The dirt container of a robot vacuum cleaner drops into a well and must seal at two air openings. Plan origin: well centre, y forward; z from the floor.

- Guides leave 109.9 x 69.9 mm at z 59.3, closing 1 degree a side; supports at z 12
- Deck opening: 114.4 x 74.4 mm, with a recess for the hinge on the right, 42 mm long, out to x 61.5 and down to z 57, and one as long for the catch on the left, out to x -66.5 and down to z 50.6
- Inlet below: 46 x 9 mm, y 12 to 21; its foam, top at z 12.7, needs 0.7 mm squeeze
- Rear outlet: 74 x 4.7 mm, centred at z 53.35. Foam face at y -35.5, top leaning 7 degrees rearward; squeeze 0.7 mm, no rubbing on the way in
- Inlet flap: 0.5 mm silicone, 3 mm holes at x ±14, y 25.5
- Filter frame, 104.8 x 64.8 mm, rests at z 48.2; below that it is 97.8 x 53.8 mm and hangs down to z 39.5
- Cover, 112 x 72 mm: 2 mm hinge pins at x 58.8, z 62.5, knuckles 15 to 18.6 mm either side of centre; 30 mm catch hooks at x -56.2, z 54
- Cover foam squeezed to 1 mm under z 61.8
- Holds 0.15 litre, dirt visible; 1,200 Pa suction
- 100,000 a year

Dirt has to show, so the tub is moulded in smoked PC. Walls and floor are 1.8 mm. The suction puts only about 9 N on the floor: 1,200 Pa x 108 x 68 mm.

The inlet continues as a riser to z 28, which keeps settled dirt from running back out. Two pegs beside it take the flap and are hot-staked over it.

The outlet is the difficult seal. A straight wall would drag along the foam all the way down. I put a wedge round the window that leans 7 degrees like the foam, so they touch only over the last 0.7 / sin 7° = 5.7 mm.

Four ribs carry the filter frame. A flange of 112 x 72 mm carries the cover's foam at z 60.8. A bar on the right takes the hinge pins, and three small ledges on the left hold the catch. Slides form the window and the pin holes; the rest draws vertically, the walls with 1 degree of draft.

The model, in CadQuery:

```python
"""Bin tub. The origin lies on the floor, 8 mm in front of the well's centre: y here is 8 less than in the brief."""

import math
import cadquery as cq

DRAFT, RIB_DRAFT, LEAD_IN = 1, 0.6, 0.3
BIN_Y = -8
BIN_W = 112
BIN_L = 72
BIN_R = 7
BIN_WALL = 1.8
BIN_LOW = 12
BIN_FLANGE = 59.3
BIN_RIM = 60.8
KNUCKLE_AT, KNUCKLE_D, KNUCKLE_Y = (58.8, 62.5), 4.4, (15, 18.6)
CATCH_Z = 54
INLET_W, INLET_Y, RISER_TOP, FLAP_PEGS = 46, (4, 13), 28, ((-14, 17.5), (14, 17.5))
FLAP_T = 0.5
FLAP_PEG_D = 3
OUTLET_W, OUTLET_Z, DUCT_Y, OUTLET_LEAN = 74, (51, 55.7), -45.5, 7
OUTLET_GASKET_T, OUTLET_SQUEEZE, OUTLET_PAD_Z = 2, 0.7, (43.5, 47.5)
FRAME_Z = (39.5, 48.2, 50)


def polar(r, angle, about=(0, 0)):
    return (about[0] + r * math.cos(math.radians(angle)), about[1] + r * math.sin(math.radians(angle)))


def rounded(width, length, r):
    return cq.Sketch().rect(width, length).vertices().fillet(r)


TUB = -1.2  # the tub's wall lies this far inside the bin cover's outline


def bin_outline(z, grow=0):
    return cq.Workplane(origin=(0, BIN_Y, z)).placeSketch(rounded(BIN_W + 2 * grow, BIN_L + 2 * grow, BIN_R + grow))


def inlet_outline(z, grow=0):
    return cq.Workplane(origin=(0, sum(INLET_Y) / 2, z)).placeSketch(
        rounded(INLET_W + 2 * grow, INLET_Y[1] - INLET_Y[0] + 2 * grow, 3 + grow)
    )


def outlet_outline(grow=0):
    return rounded(OUTLET_W + 2 * grow, OUTLET_Z[1] - OUTLET_Z[0] + 2 * grow, 1)


OUTLET_MIDDLE = sum(OUTLET_Z) / 2
PAD_AHEAD = OUTLET_GASKET_T - OUTLET_SQUEEZE  # from the leaning face of the fan's duct to the pad


def pad_y(z):
    lean = math.radians(OUTLET_LEAN)
    return DUCT_Y - (z - OUTLET_MIDDLE) * math.sin(lean) + PAD_AHEAD * math.cos(lean)


staked = True

tub = (
    bin_outline(BIN_FLANGE, TUB)
    .extrude(BIN_FLANGE - BIN_LOW, taper=DRAFT)
    .mirror("XY", (0, 0, BIN_FLANGE))
    .faces("<Z")
    .edges()
    .chamfer(1)
)
tub = tub.union(bin_outline(BIN_FLANGE).extrude(BIN_RIM - BIN_FLANGE))

# A wedge round the tub's window. It clears the gasket on the way down, and squeezes it over the last 6 mm.
(foot, knee), inside = OUTLET_PAD_Z, BIN_Y - BIN_L / 2 - TUB + 0.6
pad = (
    cq.Workplane("YZ")
    .polyline([
        (inside, foot),
        (pad_y(knee), knee),
        (pad_y(BIN_FLANGE), BIN_FLANGE),
        (pad_y(BIN_FLANGE), BIN_RIM),
        (inside, BIN_RIM),
    ])
    .close()
    .extrude(OUTLET_W / 2 + 3.5, both=True)
)
tub = tub.union(pad)

cavity = (
    bin_outline(BIN_RIM, TUB - BIN_WALL)
    .extrude(BIN_RIM - BIN_LOW - BIN_WALL, taper=DRAFT)
    .mirror("XY", (0, 0, BIN_RIM))
)
tub = tub.cut(cavity)

# Riser from the mouth, with the pegs of its flap
tub = tub.union(inlet_outline(BIN_LOW + 1, 1.7).extrude(RISER_TOP - BIN_LOW - 1, taper=DRAFT))
rib_y = (INLET_Y[1] + 1, BIN_Y + BIN_L / 2 - 3)
tub = tub.union(
    cq.Workplane(origin=(0, 0, BIN_LOW + 1))
    .pushPoints([(px, sum(rib_y) / 2) for px, py in FLAP_PEGS])
    .rect(3.5, rib_y[1] - rib_y[0])
    .extrude(RISER_TOP - BIN_LOW - 1, taper=RIB_DRAFT)
)
tub = tub.union(
    cq.Workplane(origin=(0, 0, RISER_TOP))
    .pushPoints(FLAP_PEGS)
    .circle(FLAP_PEG_D / 2)
    .extrude(FLAP_T + 2 * (not staked))
)
if staked:
    tub = tub.union(
        cq.Workplane(origin=(0, 0, RISER_TOP + FLAP_T)).pushPoints(FLAP_PEGS).circle(4.6 / 2).extrude(0.85)
    )
tub = tub.cut(inlet_outline(BIN_LOW).extrude(RISER_TOP - BIN_LOW, taper=DRAFT))

# Ribs that carry the filter frame, and the window to the fan
rib_x = (BIN_W / 2 - 6.5, BIN_W / 2 - 2.6)
tub = tub.union(
    cq.Workplane(origin=(0, BIN_Y, BIN_LOW + 1))
    .rarray(sum(rib_x), 40, 2, 2)
    .rect(rib_x[1] - rib_x[0], 2.1)
    .extrude(FRAME_Z[1] - BIN_LOW - 1, taper=RIB_DRAFT)
)
window = (
    cq.Workplane("XZ", origin=(0, BIN_Y - BIN_L / 2 + 4, OUTLET_MIDDLE))
    .placeSketch(outlet_outline())
    .extrude(10)
)
window_edge = (  # its edge is broken
    cq.Workplane(origin=(0, 0, PAD_AHEAD - 0.3))
    .placeSketch(outlet_outline(0.7))
    .extrude(1, taper=45)
    .rotate((0, 0, 0), (1, 0, 0), OUTLET_LEAN - 90)
    .translate((0, DUCT_Y, OUTLET_MIDDLE))
)
tub = tub.cut(window).cut(window_edge)

# Hinge bar on the right, ledges for the catch on the left
x, z = KNUCKLE_AT
r, reach = KNUCKLE_D / 2, KNUCKLE_Y[0] - 0.3
hinge = (
    cq.Workplane("XZ", origin=(0, BIN_Y, 0))
    .moveTo(BIN_W / 2 - 1, BIN_FLANGE)
    .lineTo(BIN_W / 2, BIN_FLANGE)
    .lineTo(x - 1.9, z - 2.6)
    .lineTo(x, z - r)
    .threePointArc(polar(r, 45, KNUCKLE_AT), (x - r, z))
    .lineTo(x - r, BIN_RIM)
    .lineTo(BIN_W / 2 - 1, BIN_RIM)
    .close()
    .extrude(reach, both=True)
)
bore_r = 2.15 / 2
bores = (
    cq.Workplane(origin=(x, BIN_Y, z))
    .polyline([
        (0, reach - 4.8),
        (bore_r, reach - 4.8),
        (bore_r, reach - LEAD_IN),
        (bore_r + LEAD_IN, reach),
        (0, reach),
    ])
    .close()
    .revolve(360, (0, 0), (0, 1))
    .mirror("XZ", (0, BIN_Y, 0), union=True)
)
tub = tub.union(hinge).cut(bores)
for dy in (-9, 0, 9):
    ledge = (
        cq.Workplane("XZ", origin=(0, BIN_Y + dy, 0))
        .polyline([
            (1.8 - BIN_W / 2, CATCH_Z),
            (-1 - BIN_W / 2, CATCH_Z),
            (-1 - BIN_W / 2, CATCH_Z + 0.8),
            (-BIN_W / 2, BIN_FLANGE),
            (1.8 - BIN_W / 2, BIN_FLANGE),
        ])
        .close()
        .extrude(1, both=True)
    )
    tub = tub.union(ledge)

result = tub
```
